The door of a benchtop oven stands and turns on this part, which also has to stop it at 180 degrees.

- Pivot: a pin with an M6 stud below and a 16 mm collar, its axis 60 mm in front of the case's front plate. The collar must rest 2 mm below the door's lower edge.
- Front plate, stiffened behind: three M5 threads in a level row, 14.5 apart, 15 above the door's lower edge; the middle one is 15.5 from the pivot, toward the shut door.
- Stop: a 304 block, 12 x 12 x 20 long, level with the pin's collar. Its middle is 24 outside the pivot, and it reaches from 13 to 33 behind the axis.
- Load: a 7.5 kg door. People lean on it when open: 100 N at the handle, 405 from the pivot, must bend nothing.
- Dry room air.
- Needed: 2,000 a year.

The stop decides this hinge. A push of 100 N at 405 mm becomes 100 x 405 / 24 = 1.7 kN on the block, and the pin is pulled the other way with 1.6 kN.

So block and pin share one plate. An ear beside the pivot carries the block, and the two forces bend the plate mainly in its own plane, where it is stiff: 40,500 / (4 x 53² / 6) = 22 MPa across its 53 mm. What goes on to the screws is mainly the moment of 40 N m. The 30 mm leaf has to turn it into the front plate, and I estimate about 160 MPa there, more at sharp corners, against a yield of 205. That is why the plate is 4 mm, and why the first one gets this push as a test.

It is 304, laser cut and folded, and the block is TIG welded on. The ear reaches 3 mm past the block, in front under its rubber buffer and behind for the weld. The pin's hole is 6.2, close on its stud, so the pivot stays put.

CAD program (build123d, mm):

```python
"""Lower hinge. Its ear carries the door's stop.
Origin: on the front plate's face, below the middle screw; z = 0 is the underside, 6 below the door's lower edge."""

from build123d import *

DOOR_Y = -70
PIVOT_X = 570
PIVOT_Y = -60
PIN_STUD_D = 6
HINGE_X, HINGE_W, HINGE_REACH, HINGE_LEAF, HINGE_T, LOWER_HINGE_T, HINGE_R = 554.5, 53, 69, 30, 3, 4, 5
HINGE_SCREW_PITCH, HINGE_SCREW_DROP = 14.5, 21
DOOR_STOP_ARM, DOOR_STOP_W, DOOR_STOP_L, BUFFER_T = 24, 12, 20, 3  # block and buffer on the lower hinge
DOOR_STOP_Y = 2 * PIVOT_Y - DOOR_Y + BUFFER_T
CUT_PLAY = 0.2
WIDE = {4: 5, 5: 6, 6: 7}  # across bends and welds
CUT = Mode.SUBTRACT


def outline(*points):
    return Face(Wire.make_polygon([(u, v, 0) for u, v in points]))


def bent(t, *points):
    """Section of folded sheet, inner radius t. The points follow one face; the metal lies to their left."""
    path = [Vector(*p) for p in points]
    ways = [(b - a).normalized() for a, b in zip(path, path[1:])]
    lefts = [Vector(-w.Y, w.X) for w in ways]
    edges = [Edge.make_line(path[0], path[0] + lefts[0] * t), Edge.make_line(path[-1], path[-1] + lefts[-1] * t)]
    for depth in (0, t):
        last = path[0] + lefts[0] * depth
        for corner, a, b in zip(path[1:], lefts, lefts[1:]):
            reach = 2 * t if a.cross(b).Z > 0 else -t
            centre = corner + (a + b) * (reach / (1 + a.dot(b)))
            start, mid, end = (centre + n * (depth - reach) for n in (a, (a + b).normalized(), b))
            edges += [Edge.make_line(last, start), Edge.make_three_point_arc(start, mid, end)]
            last = end
        edges.append(Edge.make_line(last, path[-1] + lefts[-1] * depth))
    return Face(Wire.combine(edges)[0])


def hinge(way, pivot_d, t=HINGE_T):
    """Angle plate, its outer face on z = 0 and its leaf toward way."""
    with BuildPart() as part:
        path = [(-HINGE_REACH, 0), (0, 0), (0, way * HINGE_LEAF)]
        extrude(Plane.YZ * bent(t, *path[::way]), HINGE_W / 2, both=True)
        fillet(part.edges().filter_by(Axis.Z).group_by(Axis.Y)[0], HINGE_R)
        with Locations((PIVOT_X - HINGE_X, PIVOT_Y)):
            Hole(pivot_d / 2)
        with BuildSketch(Plane.XZ):
            with Locations((0, way * HINGE_SCREW_DROP)), GridLocations(HINGE_SCREW_PITCH, 0, 3, 1):
                Circle(WIDE[5] / 2)
        extrude(amount=t, mode=CUT)
    return part.part


edge, outer = HINGE_W / 2, PIVOT_X - HINGE_X + DOOR_STOP_ARM + DOOR_STOP_W / 2
with BuildPart() as part:
    add(hinge(1, PIN_STUD_D + CUT_PLAY, LOWER_HINGE_T))
    ear = [(edge, DOOR_STOP_Y - DOOR_STOP_W), (outer, DOOR_STOP_Y - BUFFER_T), (outer, DOOR_STOP_Y + DOOR_STOP_L + BUFFER_T), (edge, -3 * LOWER_HINGE_T)]
    extrude(outline(*ear), LOWER_HINGE_T)
    fillet(part.edges().filter_by(Axis.Z).group_by(Axis.X)[-1], BUFFER_T)

result = part.part
```
